One of these goes on each end of a three-pole rotor core, to keep 24 V coils off the iron. Both ends use the same piece: 100,000 a year. Datum: the core's end face on the axis, sizes in mm.

- Core: 12 long, 23 across. Teeth 5.5 wide on a 7.6 hub; pole shoes start 8.8 out and are 11.2 wide there. One end has three pegs, 1.5 across and 0.25 high, at radius 6.2 on the teeth.
- Shaft: 2.02.
- Coils: fine wire wound tightly round each tooth, 1.7 thick, 10.7 wide overall.
- Front: a thrust washer 5.0 from datum takes the rotor's end play through this part. Screw collars stand 4.3 from datum, 8 to 11 out; the rotor can move 0.2 towards them.
- Rear: the commutator's face is 5.2 from datum. Three dogs on it, 0.9 wide and 1 high, between radius 1.3 and 2.2, must be held in line with the poles.

Winding tension and warm coils ask for a stiff plastic, so it is moulded in glass-filled nylon. A 0.9 mm plate covers the core's end. Skirts of the same thickness reach 5.5 mm down each slot and keep the piece from turning on the core. Two pieces leave 1 mm of tooth bare in the middle, where the tight wire bridges 0.9 mm away from the iron.

A fence 10.8 mm wide backs each coil at the pole shoe. It stands 3.7 mm above the core, 1.1 mm higher than the wire, and still clears the screw collars by 0.4 mm at the end of the rotor's play.

The central hub is 5 mm long, so at the front it meets the washer. Three slots in its end, 1.0 mm wide, take the commutator's dogs at the rear. Pits under the plate clear the core's pegs, so one mould serves both ends. The tool parts at the flat face and needs no slides.

The part in FreeCAD (millimetres):

```python
"""Core insulator."""

import FreeCAD as App
import Part
from FreeCAD import Vector
from math import cos, hypot, radians, sin, tan

MOUTH = 0.15
GAP = 0.05
POLES = 3
LOCK_D = 1.5
LOCK_H = 0.25
LOCK_R = 6.2
ROTOR_D, CORE_HUB_D, TOOTH_W, SHOE_IN, SHOE_W, SHOE_TIP_R, SHOE_ARC = 23, 7.6, 5.5, 8.8, 11.2, 10.2, 96
INSULATOR_T, INSULATOR_BORE, INSULATOR_HUB_D, INSULATOR_HUB_L, FENCE_W, FENCE_H = 0.9, 2.15, 4.2, 5, 10.8, 3.7
SKIRT_T, SKIRT_L = 0.9, 5.5  # the insulators' skirts line the slots from both ends, and clock the insulators
DOG_W = 0.9
DOG_H = 1
Z = Vector(0, 0, 1)


def polar(radius, angle):
    return radius * cos(radians(angle)), radius * sin(radians(angle))


LOCK_AT = [polar(LOCK_R, k * 360 / POLES) for k in range(POLES)]


def around(shape, start=0):
    """One copy of the shape per pole, turned about the axis."""
    return [shape.rotated(Vector(), Z, start + k * 360 / POLES) for k in range(POLES)]


def outline(points, z=0):
    """A closed polygon through (u, v) at height z."""
    return Part.makePolygon([Vector(u, v, z) for u, v in points + points[:1]])


def rounded_rectangle(length, width, radius, z):
    u, v = length / 2 - radius, width / 2 - radius
    arcs = []
    for k, (x, y) in enumerate([(u, v), (-u, v), (-u, -v), (u, -v)]):
        arcs.append([Vector(x, y, z) + Vector(*polar(radius, 90 * k + a), 0) for a in (0, 45, 90)])
    edges = []
    for k, arc in enumerate(arcs):
        edges.append(Part.Arc(*arc).toShape())
        edges.append(Part.LineSegment(arc[2], arcs[(k + 1) % 4][0]).toShape())
    return Part.Wire(edges)


def pole_plate(thickness, inset=0.0):
    """One pole of the three-pole outline that laminations and insulators share."""
    r, tooth, shoe, half = ROTOR_D / 2 - inset, TOOTH_W / 2, SHOE_W / 2, SHOE_ARC / 2
    side = [(0, tooth), (SHOE_IN, tooth), (SHOE_IN, shoe), polar(SHOE_TIP_R, half), polar(r, half)]
    points = [Vector(x, y, 0) for x, y in side[::-1] + [(x, -y) for x, y in side]]
    rim = Part.Arc(points[-1], Vector(r, 0, 0), points[0]).toShape()
    pole = Part.Face(Part.Wire(Part.makePolygon(points).Edges + [rim])).extrude(Z * thickness)
    corners = [
        e for e in pole.Edges
        if e.BoundBox.ZLength > thickness / 2 and hypot(e.CenterOfMass.x, e.CenterOfMass.y) > SHOE_TIP_R - 0.1
    ]
    return pole.makeFillet(0.3, corners)


def slot_edge(inset, trim=0.0):
    """A slot's edge from shoe to shoe, moved that far into the slot, whose middle lies along +x."""
    half, y = 180 / POLES, TOOTH_W / 2 + inset
    root = (CORE_HUB_D / 2 + inset - y * sin(radians(half))) / cos(radians(half))
    turn = App.Rotation(Z, -half)
    ends = ((SHOE_IN - inset, SHOE_W / 2 - 0.1 - trim), (SHOE_IN - inset, y), (root, y))
    side = [turn.multVec(Vector(u, v, 0)) for u, v in ends]
    return [(at.x, at.y) for at in side] + [(at.x, -at.y) for at in side[::-1]]


cover = Part.Face(outline(slot_edge(SKIRT_T) + slot_edge(-0.4)[::-1])).extrude(Z * INSULATOR_T)

draft = SKIRT_L * tan(radians(0.5))
skirt = Part.makeLoft([
    outline(slot_edge(SKIRT_T) + slot_edge(0)[::-1]),
    outline(slot_edge(SKIRT_T - draft, draft) + slot_edge(draft, draft)[::-1], -SKIRT_L),
], True, True)

draft = (FENCE_H - INSULATOR_T) * tan(radians(1))
fence = Part.makeLoft([
    rounded_rectangle(1, FENCE_W, 0.3, INSULATOR_T),
    rounded_rectangle(1 - 2 * draft, FENCE_W - 2 * draft, 0.3 - draft, FENCE_H),
], True, True)
fence.translate(Vector(SHOE_IN - SKIRT_T + 0.5, 0, 0))

plate = Part.makeCylinder(CORE_HUB_D / 2, INSULATOR_T)
plate = plate.multiFuse(around(pole_plate(INSULATOR_T, 0.2)) + around(cover, 180 / POLES)).removeSplitter()
hub = Part.makeCone(INSULATOR_HUB_D / 2 + 0.1, INSULATOR_HUB_D / 2, INSULATOR_HUB_L)
insulator = plate.multiFuse(around(skirt, 180 / POLES) + [hub] + around(fence)).removeSplitter()

insulator = insulator.cut(Part.makeCylinder(INSULATOR_BORE / 2, INSULATOR_HUB_L + 2, Vector(0, 0, -1)))
for x, y in LOCK_AT:
    # room for the last lamination's pegs
    insulator = insulator.cut(Part.makeCylinder(LOCK_D / 2 + MOUTH, LOCK_H + GAP, Vector(x, y, 0)))
dog_w = DOG_W + 2 * GAP
dog = Part.makeBox(3, dog_w, DOG_H, Vector(INSULATOR_HUB_D / 2 - 1.5, -dog_w / 2, INSULATOR_HUB_L - DOG_H))
for slot in around(dog):
    insulator = insulator.cut(slot)

result = insulator.removeSplitter()
Part.show(result)
```
